Behind this door lie a robot's breaker and charging socket; it closes an opening 136 mm wide, from 340 to 458 mm above the ground, in a shell whose rear is a cylinder of 349 mm radius about a cross axis at y 40, z 290 (y forward from the robot's middle, z from the ground), with a soft strip 4 mm wide and 3 thick up both sides of the opening and over its top, and a foam gasket 3 mm thick along its foot, on a bumper whose top is at z 338. It carries a 22 mm emergency stop button at x 50, z 401, square to the surface and slapped with up to 150 N, and a 40 mm satellite antenna on an M10 stem at x 0, y −293, z 399, which must lie level and see the sky. Two M4 threads face rearward at x ±61, y −250, z 349, a lamp's boss, 64 mm across at its top and 71 where the door meets it, rises above at y −223, and the door lives in rain and sun, 100 a year.

A curved skin, a level antenna pocket and deep screw posts would need a mould with slides. At 100 a year the door is printed in PA12 and painted, with 2.5 mm walls.

It stands 8 mm proud of the shell and follows its curve. A 2 mm rib inside presses the soft strip from 3 to 2.1 mm, and the door's foot, at z 340, presses the bumper's gasket from 3 to 2 mm, which keeps rain out of the opening.

The antenna lies in a pocket open to the sky, on a 4 mm floor, with a hole for its stem. The button's seat is a 35 mm pad 5 mm thick, twice the wall, so that a slap spreads into the skin.

The screw threads lie some 55 mm inside the shell's surface. Two 12 mm posts reach them, stiffened by 3 mm ribs, and the screw heads bear on 6 mm of nylon at the bottom of 8 mm bores. The top is cut away round the lamp's boss.

The model, in CadQuery:

```python
"""Rear door."""

import math
import cadquery as cq

CLEAR = {2.5: 2.9, 3: 3.4, 4: 4.5, 5: 5.5, 6: 6.6}
BOTH = (-1, 1)


def facing(heading, rise):
    h, r = math.radians(heading), math.radians(rise)
    return cq.Vector(math.cos(h) * math.cos(r), math.sin(h) * math.cos(r), math.sin(r))


def both_sides(facets):
    return [*facets, *((-x, y, z, 180 - heading, rise) for x, y, z, heading, rise in facets if x)]


SHELL_END_Z = 340
BACK = (40, 290, 349)  # the curve of the rear: y and z of its axis, radius
LAMP_Y = -223
LAMP_Z = 520
DOOR_CUT = 40  # the door's opening is cut from this far above the level
DOOR_OPENING = (68, 458)  # half width, top
PANEL_HOLE = 22.5
WHIP_HOLE = 10.5


def on_back(z, out=0):
    """y of the shell's rear at a height."""
    return BACK[0] - math.sqrt((BACK[2] + out) ** 2 - (z - BACK[1]) ** 2)


def barrel(out, length=300):
    """A cylinder about the axis of the rear's curve, this far outside the shell."""
    y, z, radius = BACK
    return cq.Workplane("YZ", origin=(-length / 2, y, z)).circle(radius + out).extrude(length)


def faceted(facets, radius, inset=0, out=0):
    """A body with rounded edges between facets (x, y, z, heading, rise): a point of each and the way it faces.
    Its rear is curved, out from the shell; inset gives the room inside a wall."""
    body = barrel(out - inset, 2000)
    for facet in facets:
        plane = cq.Plane(origin=facet[:3], normal=facing(*facet[3:]))
        body = body.intersect(
            cq.Workplane(plane).workplane(offset=-inset).rect(2000, 2000).extrude(-2000)
        )
    return body.edges().fillet(radius - inset)


DOOR_RISE, COVER_T, DOOR_SEAL_GAP = 8, 2.5, 2.1
DOOR = both_sides([(89, -300, 339, 0, 6), (0, -262, 474, -90, 78), (0, -200, 339, 90, 3), (0, 0, 300, 0, -90)])
DOOR_SCREWS, DOOR_POST_Y = [(s * 61, 349) for s in BOTH], -250  # x, z
PUCK_Y, PUCK_Z, PUCK_D = -293, 399, 40
STOP_X, STOP_Z = 50, 401


def stop_place():
    """The stop button's seat, square to the door."""
    y = on_back(STOP_Z, DOOR_RISE + 1)
    return cq.Plane(origin=(STOP_X, y, STOP_Z), xDir=(1, 0, 0), normal=(0, y - BACK[0], STOP_Z - BACK[1]))


def door_opening(grow):
    """A block through the door's opening, grown all round."""
    half, top = DOOR_OPENING
    plane = cq.Plane(origin=(0, on_back(top), top), xDir=(1, 0, 0), normal=facing(-90, DOOR_CUT))
    sketch = (
        cq.Sketch()
        .push([(0, (grow - 160) / 2)])
        .rect(2 * (half + grow), 160 + grow)
        .reset()
        .vertices(">Y")
        .fillet(10 + grow)
    )
    return cq.Workplane(plane).workplane(offset=-70).placeSketch(sketch).extrude(140)


def door_band(near, far, low, high):
    """A band between two distances from the door's opening, and two heights over the shell."""
    return door_opening(far).cut(door_opening(near)).intersect(barrel(high)).cut(barrel(low))


def puck_round(z, d, height):
    """A cylinder on the puck's axis, up or down from z."""
    return cq.Workplane("XY", origin=(0, PUCK_Y, z)).circle(d / 2).extrude(height)


def at_screws(y, d, depth):
    """Cylinders on the door screws' axes, from y toward the rear."""
    return cq.Workplane("XZ", origin=(0, y, 0)).pushPoints(DOOR_SCREWS).circle(d / 2).extrude(depth)


seat_r = PUCK_D / 2 + 2
room = faceted(DOOR, 7, COVER_T, DOOR_RISE)
door = (
    faceted(DOOR, 7, 0, DOOR_RISE)
    .union(cq.Workplane(obj=cq.Solid.makeCone(8, seat_r, 38, pnt=cq.Vector(0, PUCK_Y, PUCK_Z - 38))))
    .cut(room)
    .union(door_band(1.5, 3.5, DOOR_SEAL_GAP, DOOR_RISE - COVER_T + 0.5))  # sealing rib
    .cut(barrel(0.2))
)

puck_wall = puck_round(PUCK_Z - 4, 2 * (seat_r + COVER_T), 72).intersect(faceted(DOOR, 7, 1, DOOR_RISE))
door = (
    door.union(puck_wall)
    .cut(puck_round(PUCK_Z + 100, 2 * seat_r, -100))
    .union(puck_round(PUCK_Z - 4, 2 * seat_r - 6, 4))
    .cut(puck_round(PUCK_Z - 4, 20, -14))
    .cut(puck_round(PUCK_Z, WHIP_HOLE, -5))
)

door = door.union(cq.Workplane(stop_place()).circle(35 / 2).extrude(-5))
door = door.cut(cq.Workplane(stop_place()).circle(PANEL_HOLE / 2).extrude(-6))

for x, height in DOOR_SCREWS:
    post = (
        cq.Workplane("XZ", origin=(x, DOOR_POST_Y, height))
        .circle(12 / 2)
        .extrude(DOOR_POST_Y - on_back(height, DOOR_RISE - 1.5))
    )
    rib = (
        cq.Workplane("YZ", origin=(x - 1.5, 0, 0))
        .polyline([
            (on_back(height, DOOR_RISE - 1.5), height),
            (DOOR_POST_Y, height),
            (DOOR_POST_Y, height + 25),
            (on_back(height + 25, DOOR_RISE - 1.5), height + 25),
        ])
        .close()
        .extrude(3)
    )
    door = door.union(post).union(rib)

door = (
    door.cut(at_screws(DOOR_POST_Y, CLEAR[4], 6))
    .cut(at_screws(DOOR_POST_Y - 6, 8, 80))
    .cut(cq.Workplane("XY", origin=(0, LAMP_Y, LAMP_Z)).circle(72 / 2).extrude(-50))  # clears the lamp's boss
    .cut(cq.Workplane("XY", origin=(0, DOOR_POST_Y, SHELL_END_Z)).rect(300, 300).extrude(-100))
)

result = door
```
